A stabilizer jack is wound by a loose two-handed crank. This is its body, between the socket and the end grip.

- One hand steadies the end grip, in line with the socket, while the other swings a handle on a 150 mm throw.
- The jack's drive point can lie 300 mm inside the trailer's side, and the throw must swing outside it. The socket's rod seat begins 6 mm beyond the hexagon's end.
- The socket takes a 15 mm round end, 14 mm deep.
- The grip is 100 mm long with a bore of 15.4 mm. It must turn freely and never come off. Its bearing faces are 92.5 mm apart, in recesses 21.5 mm across.
- Design for a 250 N push on the handle.
- Kept in a damp locker.
- Yearly need: 100,000.

With one hand in line and one on a throw, the shape is a carpenter's brace. It is bent from one 15 mm S355 bar, with four bends of 84 degrees in one plane. All have an 18 mm centre-line radius, so one tool makes them, and there are straights between for the bender to grip.

The first straight runs 351 mm to the throw's corner, whose bend starts about 340 mm from the hexagon. A 250 N push on the handle, carried between socket and grip, bends the rod with about 37 N m. Over a modulus of 331 mm³ that is some 110 MPa, and with the twist added it stays under 150 MPa.

The grip is held by the rod's own metal. A pinch spreads the rod to 20 mm in front of it, and the end is riveted to a 20 mm head behind. They stand 93.5 mm apart, leaving 1 mm of play. The head is struck with the grip in place, after welding and zinc.

CAD program (FreeCAD, mm):

```python
"""Crank rod."""

from math import radians, sin, tan

import FreeCAD as App
import Part
from FreeCAD import Vector

ROD_D, ROD_R, CRANK_BEND = 15, 18, 84  # centre-line radius and angle of the four bends
SHAFT_L, THROW, HANDLE_L, GRIP_END_L = 351, 150, 142, 177
LEAN = THROW / tan(radians(CRANK_BEND))
ROD_L = SHAFT_L + HANDLE_L + 2 * LEAN + GRIP_END_L
SWELL_W, SWELL_L = 20, 17  # the grip turns freely between this pinch and the rod's riveted end
ROD_HEAD_D, ROD_HEAD_H = 20, 3
GRIP_L = 100
GRIP_RECESS_H = 2
GRIP_SINK = 2
GRIP_PLAY = 0.5


def pinched(rod, shoulder, diameter, width, length):
    """The rod, squeezed so that it spreads along the shoulder plane's x; behind that plane it runs back into the round."""
    gap = Part.makeCylinder(diameter, length, Vector(0, 0, -length))
    gap.Placement = shoulder
    ellipse = Part.Ellipse(Vector(0, 0, 0), width / 2, diameter**2 / width / 2).toShape()
    circle = Part.makeCircle(diameter / 2, Vector(0, 0, -length))
    swell = Part.makeLoft([Part.Wire(ellipse), Part.Wire(circle)], True)
    swell.Placement = shoulder
    return rod.cut(gap).fuse(swell)


def rivet_head(diameter, height):
    head = Part.makeCylinder(diameter / 2, height, Vector(0, ROD_L - height, 0), Vector(0, 1, 0))
    top = max(head.Faces, key=lambda face: face.CenterOfMass.y)
    return head.makeFillet(2, top.Edges)


def crank_corners():
    """A brace: the grip lies on the socket's axis, and the throw between them."""
    return [(0, 0), (0, SHAFT_L), (-THROW, SHAFT_L + LEAN), (-THROW, SHAFT_L + LEAN + HANDLE_L), (0, ROD_L - GRIP_END_L), (0, ROD_L)]


def rounded_path(points, radius):
    """A wire through the points, with an arc in place of each inner corner."""
    edges = []
    start = points[0]
    for before, corner, after in zip(points, points[1:], points[2:]):
        back = (before - corner).normalize()
        ahead = (after - corner).normalize()
        half = back.getAngle(ahead) / 2
        setback = radius / tan(half)
        arc_start = corner + back * setback
        arc_end = corner + ahead * setback
        arc_middle = corner + (back + ahead).normalize() * (radius / sin(half) - radius)
        edges.append(Part.makeLine(start, arc_start))
        edges.append(Part.Arc(arc_start, arc_middle, arc_end).toShape())
        start = arc_end
    edges.append(Part.makeLine(start, points[-1]))
    return Part.Wire(edges)


def bent_rod():
    path = rounded_path([Vector(x, y, 0) for x, y in crank_corners()], ROD_R)
    profile = Part.Wire(Part.makeCircle(ROD_D / 2, Vector(0, 0, 0), Vector(0, 1, 0)))
    return path.makePipeShell([profile], True, False)


shoulder = App.Placement(
    Vector(0, ROD_L + GRIP_SINK - GRIP_L + GRIP_RECESS_H - GRIP_PLAY, 0),
    App.Rotation(Vector(1, 0, 0), -90),
)
body = pinched(bent_rod(), shoulder, ROD_D, SWELL_W, SWELL_L)
head = rivet_head(ROD_HEAD_D, ROD_HEAD_H)

result = body.fuse(head).removeSplitter()
Part.show(result)
```
